A drive pinion slides onto a splined reducer shaft, and this part keeps it there, held by one M10 button-head screw in the shaft's end. It lies in a round recess in the pinion's face, 54 mm across and 9 mm deep; the splined bore opens in the recess floor with a diameter of 42 mm, and the shaft ends 0.5 mm below that floor. The screw's head is 17.5 mm across and 5.5 mm high, and a fixed wall stands 4 mm beyond the pinion's face. The teeth are straight and give no steady thrust, so it only has to stop the pinion from creeping off. It runs in grease, and we need 144 a year.

It is a plain disc, 50.8 mm across and 4 mm thick, with an 11 mm hole.

The diameter has to bridge the 42 mm spline and still drop into the 54 mm recess. At 50.8 it bears on a ring 4.4 mm wide and has 1.6 mm of clearance all round. That is also a stock bar size, so the outside needs no turning; the blank is drilled and parted off.

Since the shaft stops 0.5 mm short, the washer presses on the pinion and not on the shaft's end. That holds only if the screw is set lightly, for its pull bends the washer over the 42 mm opening. The head presses 7 mm from the middle and the pinion bears from 21 mm out, so the disc gives way at about 235 MPa × (39.8 × 4² / 4) mm³ × π / 14 mm = 8.4 kN. The usual 50 N m on an M10 screw pulls with some 25 kN and would dish the washer onto the shaft. Set the screw at 8 N m, which gives about 4 kN, and secure it with thread locker.

Washer and screw head together are 9.5 mm high in a 9 mm recess. The head stands out by 0.5 mm, which leaves 3.5 mm to the wall.

S235 is enough where there is no steady thrust and the screw is set at 8 N m. Tumbling takes off the burrs that could get into the grease, and zinc protects it in stock.

The part in CadQuery (millimetres):

```python
"""Pinion washer."""

import cadquery as cq

washer_t = 4
clear = {3: 3.4, 4: 4.5, 5: 5.5, 6: 6.6, 8: 9, 10: 11, 12: 13.5, 16: 17.5, 20: 22}

washer = cq.Workplane("XY").circle(50.8 / 2).circle(clear[10] / 2).extrude(washer_t)

result = washer
```
